A motor's rotor drives its gearbox through this small pinion. All positions run from the rotor shaft's front end face.

The shaft is 15 mm in diameter there, with a reamed hole, 6 mm across and 14 mm deep. A 2.5 mm cross hole for a spring pin goes through it, 8.3 mm behind the face. Three planets lie from 0.4 to 8.4 mm ahead of the face, 14.4 mm from the axis. They have 36 teeth, module 0.6, 20°, shifted in by 0.4 module, and run in a ring of 84. The first carrier's face is 9 mm ahead.

The pinion passes on 0.96 N m at 3,000 rpm, with 2.9 N m for 3 s, and reaches 4,000 rpm. It reverses often and works in grease. It must never slip or come loose. Quantity: 3,000 a year.

A 14.4 mm centre distance and 36-tooth planets leave 12 teeth. At 20° that few would be undercut without a shift of about 0.3 module; the planets ask for 0.4, which clears it. The teeth are 8.5 mm long, so they cover the planets and stay 0.5 mm off the carrier.

The gear and its shank are one piece. The shank is 5.97 mm and lies just inside the tooth roots at 6.18, so the hob can run out over it. It is 13 mm long in the 14 mm hole and slides in, which lets the fitter turn it until the cross holes meet. Retaining compound fills the play, and the spring pin secures it.

The cross hole makes the weakest section: 2,900/(41.8 − 14.9) = 108 MPa in torsion at peak.

It is turned from 16MnCr5, hobbed, cross-drilled and case-hardened. The shank is ground last.

CAD program (FreeCAD, mm):

```python
"""Input sun. z = 0 is the rotor shaft's front end face; the ..._AT stations run from the gearbox's rear face, 5.8 mm behind it."""

import math
import FreeCAD as App
import Part
from FreeCAD import Vector

SPIGOT_PLAY = 0.03  # a spigot under its bore
LEAD_IN = 0.5
EDGE = 0.3
CARRIER_SHIM = (25, 35, 0.5)
MODULE, PRESSURE_ANGLE, SHIFT, BACKLASH = 0.6, 20, 0.4, 0.02  # suns shifted out, planets and ring in
SUN1_TEETH = 12
PLANET1_W = 8
WASHER_T = 0.5
PLANET_PLAY = 0.1
HEAD_T = 1
SUN1_W, SUN1_SHANK, SUN1_SHANK_LENGTH = 8.5, 6, 13
CROSS_PIN_D = 2.5
CROSS_PIN_AT = -2.5
REAR_PLATE_T = 4.5
PLANET1_AT = REAR_PLATE_T + CARRIER_SHIM[2] + 0.1 + HEAD_T + PLANET_PLAY
CARRIER1_AT = PLANET1_AT + PLANET1_W + PLANET_PLAY + WASHER_T
SUN1_AT = CARRIER1_AT - 0.5 - SUN1_W


def turned(point, angle):
    c, s = math.cos(math.radians(angle)), math.sin(math.radians(angle))
    return Vector(point[0] * c - point[1] * s, point[0] * s + point[1] * c, 0)


def gear_flank(teeth, shift, tip, root, thinner):
    """Radius and half tooth angle at the root, and at the foot, middle and tip of the involute."""
    alpha = math.radians(PRESSURE_ANGLE)
    base = MODULE * teeth / 2 * math.cos(alpha)
    at_pitch = (MODULE * (math.pi / 2 + 2 * shift * math.tan(alpha)) - thinner) / (MODULE * teeth) + math.tan(alpha) - alpha
    foot = max(base, root)
    half = lambda r: math.degrees(at_pitch - math.tan(math.acos(base / r)) + math.acos(base / r))
    return [(root, half(foot)), *[(r, half(r)) for r in (foot, (foot + tip) / 2, tip)]]


def gear_outline(teeth, shift, addendum=1, dedendum=1.25, thinner=BACKLASH):
    """Involute teeth, the first on +x."""
    pitch_r = MODULE * (teeth / 2 + shift)
    root, foot, middle, tip = gear_flank(teeth, shift, pitch_r + addendum * MODULE, pitch_r - dedendum * MODULE, thinner)
    step, edges = 360 / teeth, []
    for k in range(teeth):
        at = lambda p, side, more=0: turned((p[0], 0), k * step + side * p[1] + more)
        if foot[0] > root[0]:
            edges.append(Part.LineSegment(at(root, -1), at(foot, -1)).toShape())
        edges.append(Part.Arc(at(foot, -1), at(middle, -1), at(tip, -1)).toShape())
        edges.append(Part.Arc(at(tip, -1), at(tip, 0), at(tip, 1)).toShape())
        edges.append(Part.Arc(at(tip, 1), at(middle, 1), at(foot, 1)).toShape())
        if foot[0] > root[0]:
            edges.append(Part.LineSegment(at(foot, 1), at(root, 1)).toShape())
        edges.append(Part.Arc(at(root, 1), at(root, 0, step / 2), at(root, -1, step)).toShape())
    return Part.Face(Part.Wire(edges))


def tip_d(teeth, shift):
    return MODULE * (teeth + 2 + 2 * shift)


sun = gear_outline(SUN1_TEETH, SHIFT).extrude(Vector(0, 0, SUN1_W))
blank = Part.makeCylinder((tip_d(SUN1_TEETH, SHIFT) + 0.1) / 2, SUN1_W)
blank = blank.makeChamfer(EDGE + 0.05, [e for e in blank.Edges if isinstance(e.Curve, Part.Circle)])
sun = sun.common(blank)

# it slides in, and is turned until the cross pin enters
shank = Part.makeCylinder((SUN1_SHANK - SPIGOT_PLAY) / 2, SUN1_SHANK_LENGTH, Vector(0, 0, -SUN1_SHANK_LENGTH))
shank = shank.makeChamfer(LEAD_IN, [e for e in shank.Edges if e.BoundBox.ZMax < -SUN1_SHANK_LENGTH + 0.01])
sun = sun.fuse(shank).removeSplitter()

cross_pin = Part.makeCylinder(CROSS_PIN_D / 2, 2 * SUN1_SHANK, Vector(-SUN1_SHANK, 0, CROSS_PIN_AT - SUN1_AT), Vector(1, 0, 0))
sun = sun.cut(cross_pin)

result = sun
Part.show(result)
```
